- 24,000 corner plates a year are needed for the tops of open battery racks, four to a rack.
- Each keeps the right angle between a side beam and a cross beam whose top faces are level.
- Datum: the rack's outer corner, x along the cross beam, y along the side beam.
- Tapped M6 holes: side beam at (20, 18) and (20, 74); cross beam at (58, 15.9).
- The next rack stands against the face x = 0, so nothing may cross it.
- In one corner, 9 mm power leads rise 94 mm from the rack's rear face, and must not rub on the plate.
- Load: 100 N horizontally at each corner, from a 200 N push on the top.
- Installers work round these corners with bare hands, indoors.

The plate has to hold an angle. Three screws in a triangle do that, together with the bracket that joins the cross beam to the post. The two on the side beam are 56 mm apart, so even the full 0.6 mm of play in their 6.6 mm holes lets the plate turn by only 0.6 degrees before the screws clamp it.

I use a flat plate of 1.9 mm DC01, which is stiff in its own plane. At 24,000 a year a compound die pays: it pierces the holes and blanks the outline in one stroke, so the holes keep their places to the edge. The outline follows the two beams and cuts across the inner corner. It starts 2 mm inside the rack's faces, clear of the next rack, and ends 86 mm from the rear face, short of the leads. All corners have a 4 mm radius for hands. Tumbling removes the burr before powder coating.

The model, in CadQuery:

```python
"""Gusset."""

import cadquery as cq

IN = 25.4
THICK = 1.9
CLEAR = {3: 3.4, 4: 4.5, 6: 6.6}
POST_W = 40
CROSS_D = 5 / 4 * IN
GUSSET_W, GUSSET_D, GUSSET_END, GUSSET_SIDE, GUSSET_INSET = 76, 86, 34, 44, 2
GUSSET_HOLES = ((POST_W / 2, 18), (POST_W / 2, 74), (58, CROSS_D / 2))  # from the rack's corner
t = THICK
screws = GUSSET_HOLES

piece = (
    cq.Workplane("XY")
    .polyline([
        (GUSSET_INSET, GUSSET_INSET),
        (GUSSET_W, GUSSET_INSET),
        (GUSSET_W, GUSSET_SIDE),
        (GUSSET_END, GUSSET_D),
        (GUSSET_INSET, GUSSET_D),
    ])
    .close()
    .extrude(t / 2, both=True)
    .edges("|Z")
    .fillet(4)
    .faces(">Z")
    .workplane(origin=(0, 0, 0))
    .pushPoints(screws)
    .hole(CLEAR[6])
)

result = piece
```
